This part joins a peristaltic pump's motor to the cheek that carries its rotor, and hangs both on the lift's arm; 1,000 are made a year. From the cheek's flat face and the rotor's axis (y level, z up), the cheek has M3 threads at (±24.5, ±11.5) mm and 3 mm dowel holes at (-15, 7) and (15, -7), the rotor's shaft stands out 5 mm, and the stepper is 42.3 mm square with a 22 mm pilot, M3 threads in a 31 mm square and a 24 mm shaft, which must end 2 mm from the rotor's. A 19 mm coupling joins them; its set screw, 16.6 mm out, is turned from above, sweeps a 10 mm radius and is watched by a 4 mm barrel sensor from +y at 1 mm. The arm lies at y = -29, with M4 holes 7.5 and 23 mm out at z = 2 and -16 and dowel holes at z = -7, and fitting tubes pulls the rotor toward -y with 30 N, 55 mm beyond the cheek's face.

Motor, rotor and arm must stay in line, so one block milled from 6061 aluminium holds all three. It is 58 x 40 x 31 mm and anodised dark grey.

The length is the sum of the shafts: 5 + 2 + 24 = 31 mm. A 22.1 mm bore runs right through. It centres the motor's pilot and leaves the coupling's set screw 1 mm of room.

The motor's screws go in from the cheek side, with their heads sunk 5 mm so that the cheek lies flat. The cheek's screws go in from the motor side at y = ±24.5, where their heads just clear the motor; this sets the 58 mm width. Holes of 2.98 mm grip dowels toward cheek and arm.

A 5 mm hole from above admits the key. The sensor sits in a 4.1 mm bore, and a set screw from the rear, beside the motor, fixes its gap.

The pull on the rotor loads the farther M4 threads with about 40 N each, little for threads 7.4 mm deep.

The model, in CadQuery:

```python
"""Motor block. x runs along the rotor's axis from the rotor's middle, so the cheek's face is at x = 55 and the motor's at x = 86."""

import cadquery as cq

SPAN = 86
INNER_T = 12
COUPLING_X = 49.3
COUPLING_L = 25
BLOCK_X, BLOCK_L, BLOCK_HALF = SPAN / 2 + INNER_T, 31, (29, 20)
BLOCK_SCREWS = [(y, z) for y in (-24.5, 24.5) for z in (-11.5, 11.5)]
ARM_SCREWS = [(x, z) for x in (62.5, 78) for z in (2, -16)]
ARM_DOWELS = [(x, -7) for x, _ in ARM_SCREWS[::2]]
CHEEK_DOWELS = [(-15, 7), (15, -7)]  # put the rotor in line with its motor
DOWEL_TIGHT = 2.98
INDEX_D = 4
INDEX_FACE = 11
INDEX_CLAMP = 24
NEMA_PITCH = 31
PILOT = 22
PITCH, CLEAR = {3: 0.5, 4: 0.7}, {3: 3.4, 4: 4.5}


def square(pitch, a=0, b=0):
    return [(a + i * pitch / 2, b + j * pitch / 2) for i in (-1, 1) for j in (-1, 1)]


def tapped(body, face, points, m, depth):
    """Blind threads, drilled three pitches deeper."""
    for d, deep in ((m, depth), (m - PITCH[m], depth + 3 * PITCH[m])):
        body = body.copyWorkplane(face).pushPoints(points).hole(d, deep)
    return body


COUPLING_SCREWS = [COUPLING_X + 2.7, COUPLING_X + COUPLING_L - 2.7]

w, h = BLOCK_HALF
near = cq.Workplane("YZ", origin=(BLOCK_X, 0, 0))
far = cq.Workplane("YZ", origin=(BLOCK_X + BLOCK_L, 0, 0))
top = cq.Workplane("XY", origin=(0, 0, h))
arm_side = cq.Workplane("XZ", origin=(0, -w, 0))
index_side = cq.Workplane("XZ", origin=(0, w, 0))

body = (
    near.rect(2 * w, 2 * h)
    .circle((PILOT + 0.1) / 2)
    .extrude(BLOCK_L)
    .copyWorkplane(far)
    .pushPoints(square(NEMA_PITCH) + BLOCK_SCREWS)
    .hole(CLEAR[3])
    .copyWorkplane(near)
    .pushPoints(square(NEMA_PITCH))
    .circle(6 / 2)
    .cutBlind(5)
    .copyWorkplane(near)
    .pushPoints(CHEEK_DOWELS)
    .circle(DOWEL_TIGHT / 2)
    .cutBlind(6)
    .copyWorkplane(top)
    .pushPoints([(COUPLING_SCREWS[1], 0)])
    .hole(5, h - 8)
    .copyWorkplane(arm_side)
    .pushPoints(ARM_DOWELS)
    .hole(DOWEL_TIGHT, 6)
    .copyWorkplane(index_side)
    .pushPoints([(COUPLING_SCREWS[1], 0)])
    .circle((INDEX_D + 0.1) / 2)
    .cutBlind(w - INDEX_FACE + 1)
)
body = tapped(body, arm_side, ARM_SCREWS, 4, 7.4)
body = tapped(body, far, [(INDEX_CLAMP, 0)], 3, BLOCK_X + BLOCK_L - COUPLING_SCREWS[1] + 1.1)

result = body
```
